In a construction kit, wheels, gears and a disc must hold on plain 4 mm steel shafts, at any place and angle, and come off again by hand. One part makes that joint everywhere.

- Each hub has a socket 6.8 mm round with flats 5.6 mm apart, at least 5.5 mm deep.
- Outside the socket there is 7.4 mm along the shaft before a bracket. The smallest hub face round a socket is 9.4 mm across.
- Each joint must carry 0.03 N m, the drive's peak for one wheel. It should slip before a child forcing one wheel puts 0.13 N m on the gears.
- A child pushes it along the shaft with 50 N at most.
- It is pushed on and off many times.
- 350,000 a year.

A rigid hub on a plain shaft is either loose or immovable, so the joint has to be elastic. A moulded TPE stretches, recovers and forgives scatter in the sizes.

The bore is 3.8 mm, 0.2 mm tight on the shaft. Three flats in it stand 1.7 mm from the axis and are squeezed by 0.3 mm, about three times what the mould scatters, so some grip is always there. I estimate 36 N to push it on and 0.07 N m before it slips, both to be tested. The middle 5 mm of the bore has no draft, and both ends have a lead-in.

The spigot is 7.0 mm round with flats 5.8 mm apart, 0.2 mm tight in the sockets. It is 4.2 mm long, well short of the sockets' depth. TPE keeps its volume, and with the shaft in, the spigot's section must shrink from 24.6 to 20.6 mm², so it grows to about 4.2 × 24.6 / 20.6 = 5.0 mm. The shallowest socket has 5.5 mm, and the difference is for the mould's scatter: a spigot 0.1 mm longer and thicker, with a bore 0.1 mm narrower, grows to 4.3 × 26.3 / 20.6 = 5.5 mm and still fits. A spigot of 5.4 mm, nearly as long as the socket is deep, would grow to 6.4 mm. That is 0.9 mm too much: it would touch bottom and push the shoulder off the hub, toward the bracket. The 7 mm shoulder, 9.4 mm across, gives fingers a hold and seats on the hub's face.

The model, in build123d:

```python
"""Drive bush. Grips the shaft with about 36 N and 0.07 N m; its flatted spigot, below z = 0, carries a wheel, the worm, the pinion or the disc."""

import math
from build123d import *

SHAFT_D = 4
GRIP, GRIP_FLAT = 0.2, 1.7  # a soft bush is so much tight on the diameter, and three flats in its bore stand so far from the axis
LEAD_IN = 0.3
DRAFT, BORE_DRAFT = 1, 0.6
GRIP_LAND = 5  # the undrafted middle of a bush's bore
BUSH_D, BUSH_L = 9.4, 7
SPIGOT_D, SPIGOT_AF, SPIGOT_L = 7, 5.8, 4.2  # squeezed between shaft and socket, the spigot grows to 5.0 long; the shallowest socket has 5.5
UP = (Align.CENTER, Align.CENTER, Align.MIN)


def tan(degrees):
    return math.tan(math.radians(degrees))


def level(z):
    return Plane.XY.offset(z)


def drafted(sketch, z0, z1, angle):
    """A prism that has the sketch's size at z0 and narrows toward z1."""
    with BuildPart() as prism:
        extrude(level(z0) * sketch, amount=abs(z1 - z0), dir=(0, 0, z1 - z0))
        draft(prism.faces().sort_by(Axis.Z)[1:-1], Plane((0, 0, z0), z_dir=(0, 0, z1 - z0)), angle)
    return prism.part


def spigot_section(less=0.0):
    with BuildSketch() as section:
        Circle((SPIGOT_D - less) / 2)
        Rectangle(SPIGOT_AF - less, 2 * SPIGOT_D, mode=Mode.INTERSECT)
    return section.sketch


def gripping_bore(z0, z1):
    """The room of a soft bush's bore, with a lead-in at both ends. Its three flats are squeezed by 0.3, three times the mould's scatter."""
    middle, land = (z0 + z1) / 2, min(GRIP_LAND, z1 - z0)
    with BuildSketch() as section:
        Circle((SHAFT_D - GRIP) / 2)
        RegularPolygon(GRIP_FLAT, 3, major_radius=False, mode=Mode.INTERSECT)
    with BuildPart() as bore:
        extrude(level(middle) * section.sketch, amount=land / 2, both=True)
        if z1 - z0 > land:
            add(drafted(section.sketch, middle - land / 2, z0, -BORE_DRAFT))
            add(drafted(section.sketch, middle + land / 2, z1, -BORE_DRAFT))
        with Locations(level(z0), Plane((0, 0, z1), z_dir=(0, 0, -1))):
            Cone(SHAFT_D / 2 + LEAD_IN, GRIP_FLAT - GRIP, 2 * LEAD_IN, align=UP)
    return bore.part


with BuildPart() as bush:
    Cone(BUSH_D / 2, BUSH_D / 2 - BUSH_L * tan(DRAFT), BUSH_L, align=UP)
    fillet(bush.edges().sort_by(Axis.Z)[-1], 0.4)
    extrude(spigot_section(), amount=-SPIGOT_L)
    chamfer(bush.faces().sort_by(Axis.Z)[0].edges(), LEAD_IN)
    add(gripping_bore(-SPIGOT_L, BUSH_L), mode=Mode.SUBTRACT)

result = bush.part
```
